At each end of a pool robot's shell, two upright channels take the latches that hold its tray. This part fills a channel above the latch and gives the hook its keeper. Heights are from the shell's lower edge, depths from the channel's floor.

- Channel: at least 46.5 mm wide, running out at about 113 mm, about 19.5 mm deep. Above 74 mm the shell's end rounds inward with a 44 mm radius; follow it.
- Hook: 38 mm wide, bearing downward at height 44 and depth 11. Its tip hangs 2.5 mm lower, at depths of 5.7 to 8.6. Its top is at height 47.5 and needs 10 mm free above. Its shank stands in front of the keeper, from depth 16.5 outward; the rest of the latch ends at height 31.
- Sponge tape under the shell takes up small play.
- Fixing: two 4.2 mm tapping screws from inside the shell, at height 67, 12 mm either side of the middle.
- Load: 100 N down on the keeper.
- Sun, chlorine, knocks; 6,000 a year.

Filled solid, a channel this deep would sink and warp in the mould. The part is therefore a backing about 3 mm thick with six ribs, 3 mm thick at a 7 mm pitch, whose edges follow the shoulder, from about 0.35 mm below it at the lowest rib to 0.1 mm proud at the highest. It is ASA for the sun, and parted across the ribs, so ribs and keeper both come free without a slide.

The keeper is an upturned lip on a 4 mm foot, with a trough behind it for the hook's tip. Its crest lies 0.25 mm below the hook's bearing face, so the latch can close; the tape takes that up. The backing above the foot is the weakest section: 100 N x 9.7 mm / 58 mm³ = 17 MPa, and less where the shell supports it. The trough's inner corner is in tension there, and if it were sharp, it would raise the stress some 2.5 times, to 42 MPa, about where ASA yields. It therefore has a 1.5 mm radius, which keeps the peak to about 26 MPa and ends 1.2 mm short of the hook's tip. The corner at the backing's upper end, below the lowest rib, can see the same bending and has the same radius.

The screws enter a wedge under the lowest rib. A slide cores it from behind and leaves a post round each 3.4 mm pilot hole.

The part in CadQuery (millimetres):

```python
"""Ribbed insert. Six ribs that follow the shoulder; its foot is the keeper that the latch hooks over.

The shell's lower edge is at z = 90. x points out of the channel, whose floor is at about x = 210.5; y = 0 is its middle.
"""

from math import radians, sqrt, tan
import cadquery as cq

SEAM_Z = 90
END_X = 231
SHOULDER_Z = 220
SHOULDER_R = 44
CHANNEL_W = 46
CHANNEL_X = 211
KEEPER_PLAY = 0.25  # the latch draws the tray up by as much when it passes dead centre; the sponge tape takes it up
KEEPER_X, KEEPER_Z, RIBS, RIB_LOW, RIB_PITCH, INSERT_SCREW_Z, INSERT_SCREW_Y = 221.5, 134, 6, 161, 7, 157, 12
PILOT_42 = 3.3


def lean(height, angle=0.5):
    return height * tan(radians(angle))


def end_x(z):
    """The end face leans in by one degree."""
    return END_X - lean(z - SEAM_Z, 1)


def channel_x(z):
    """The floor of a latch channel."""
    return CHANNEL_X - 1 + lean(SHOULDER_Z - 14 - z)


def drafted_both_ways(wire, half, draft=0.6):
    """A profile in the xz plane, drawn to each side with draft."""
    end = wire.offset2D(-lean(half, draft), "intersection")[0].moved(cq.Location((0, 0, half)))
    side = cq.Workplane(obj=cq.Solid.makeLoft([wire, end]))
    # drawn flat, then stood up
    return side.mirror("XY", union=True).rotate((0, 0, 0), (1, 0, 0), 90)


def shoulder_x(z):
    """The shell's end where it rounds over."""
    centre_z = SHOULDER_Z - 11.5 - SHOULDER_R
    return end_x(centre_z) - SHOULDER_R + sqrt(SHOULDER_R**2 - max(z - centre_z, 0) ** 2)


def insert_pockets():
    """They core the block that the screws go into."""
    back, top = CHANNEL_X - 2, RIB_LOW - 1.5
    blocks = cq.Workplane("YZ")
    for y, width in ((0, 16.6), (-INSERT_SCREW_Y - 6, 4.6), (INSERT_SCREW_Y + 6, 4.6)):
        blocks = blocks.union(
            cq.Workplane("YZ", origin=(back, y, INSERT_SCREW_Z)).rect(width, 30).extrude(16, taper=1)
        )
    return (
        cq.Workplane("XZ")
        .polyline([(back, RIB_LOW - 12.5), (back + 14, top - 1), (back + 14, top - 0.3), (back, top)])
        .close()
        .extrude(CHANNEL_W, both=True)
        .intersect(blocks)
    )


back, lip, top = channel_x(INSERT_SCREW_Z), KEEPER_X, RIB_LOW + (RIBS - 1) * RIB_PITCH
foot = KEEPER_Z - 9
points = [(channel_x(foot), foot), (lip - 1, foot), (lip + 2.5, foot + 3), (lip + 2.5, KEEPER_Z - 1.2), (lip + 1, KEEPER_Z - KEEPER_PLAY), (lip - 0.3, KEEPER_Z - KEEPER_PLAY), (lip - 1.5, KEEPER_Z - 2.2), (lip - 1.7, foot + 4),
          (back + 3.2, foot + 4), (back + 3.2, RIB_LOW - 13)]
for k in range(RIBS):
    z = RIB_LOW + k * RIB_PITCH
    if k:
        points.append((back + 3, z - 1.7))
    points += [(shoulder_x(z - 1.5) - 0.3, z - 1.5), (shoulder_x(z + 1.5) - 0.3, z + 1.5)]
    if k < RIBS - 1:
        points.append((back + 3, z + 1.7))
points.append((channel_x(top + 5), top + 5))
profile = cq.Wire.makePolygon([cq.Vector(*p) for p in points], close=True)
profile = profile.fillet2D(1.5, [v for v in profile.Vertices() if abs(v.X - back - 3.2) < 0.01])  # the corners at both ends of the backing, which the hook's pull puts in tension

ribbed_insert = drafted_both_ways(profile, CHANNEL_W / 2 - 0.1, 0.5).cut(insert_pockets())
pilot_r = (PILOT_42 + 0.1) / 2
for s in (-1, 1):
    ribbed_insert = ribbed_insert.cut(
        cq.Workplane(
            obj=cq.Solid.makeCone(
                pilot_r,
                pilot_r - lean(12.5, 0.6),
                12.5,
                cq.Vector(back - 1, s * INSERT_SCREW_Y, INSERT_SCREW_Z),
                cq.Vector(1, 0, 0),
            )
        )
    )

result = ribbed_insert
```
